Long level runs of roller chain in a laser cutter's pallet drive would sag between their sprockets. Each run needs a support underneath.

- Chain 12B: rollers of 12.07 mm diameter, 11.7 mm between the inner plates. The plates hang 8 mm below the pins, 2 mm lower than the rollers. It weighs about 1.2 kg/m.
- Sprocket axes are 4800 mm apart, tip radius 50 mm. One sprocket can move 6 mm inward for threading the chain.
- Six lugs, 40 mm long and 12 mm high, reach in from one side at 830 mm pitch, their tops 14.5 mm below the pins. The first is centred 351 mm from the adjustable sprocket's axis.
- On each run a pallet's tow bracket straddles the chain. It hangs 12 mm below the pins and passes over the lugs.
- The chain runs at 0.44 m/s, both ways, oiled.
- 800 a year.

The chain should roll on its rollers and not scrape on its plates. So the support must fit between the plates: a flat bar 10 mm wide, on edge, leaves 0.85 mm a side. It is S235, sawn to 4671 mm, welded to the lugs and painted; the rollers soon wear the running edge bare.

Its ends stop 65 mm from the sprocket axes. That is 15 mm from the teeth, and still 9 mm with the sprocket moved in.

The slack run sags into these gaps, by about 7 mm for 2 mm of slack, and its rollers would strike the edge of a square end. So both ends have a lead-in milled on top, 5 mm deep over a length of 20 mm. The sag is deepest midway; at the bar the chain comes in at about 1 in 4, which is the lead-in's own slope.

A depth of 20 mm holds the plates clear of the lugs, and the tow brackets by 2.5 mm, and carries the span. Bar and chain weigh 2.8 kg/m, which over 830 mm makes 2.4 N m, or 4 MPa, and a sag of about 0.1 mm. A plastic strip would run more quietly but would need a carrier of its own.

The model, in CadQuery:

```python
"""Chain guide. y runs along the chain: the adjustable sprocket's axis is at IDLER_Y (389.4), the other's at SHAFT_Y.
z counts up from the bar's underside, which is level with that of the lugs, 26.5 below the pins."""

import cadquery as cq

CHAIN_PITCH = 19.05
CHAIN_RUN = 252  # pitches between the sprockets
SHAFT_Y = 5190
IDLER_Y = SHAFT_Y - CHAIN_RUN * CHAIN_PITCH
CHAIN_GUIDE = (10, 20)
CHAIN_GUIDE_Y = (IDLER_Y + 65, SHAFT_Y - 65)
GUIDE_LEAD_IN = (20, 5)  # length and depth, on top of both ends

(front, rear), top, (long, deep) = CHAIN_GUIDE_Y, CHAIN_GUIDE[1], GUIDE_LEAD_IN

result = (
    cq.Workplane("YZ")
    .moveTo(front, 0)
    .lineTo(rear, 0)
    .lineTo(rear, top - deep)
    .lineTo(rear - long, top)  # the sagging chain's rollers run up these slopes
    .lineTo(front + long, top)
    .lineTo(front, top - deep)
    .close()
    .extrude(CHAIN_GUIDE[0] / 2, both=True)
)
```
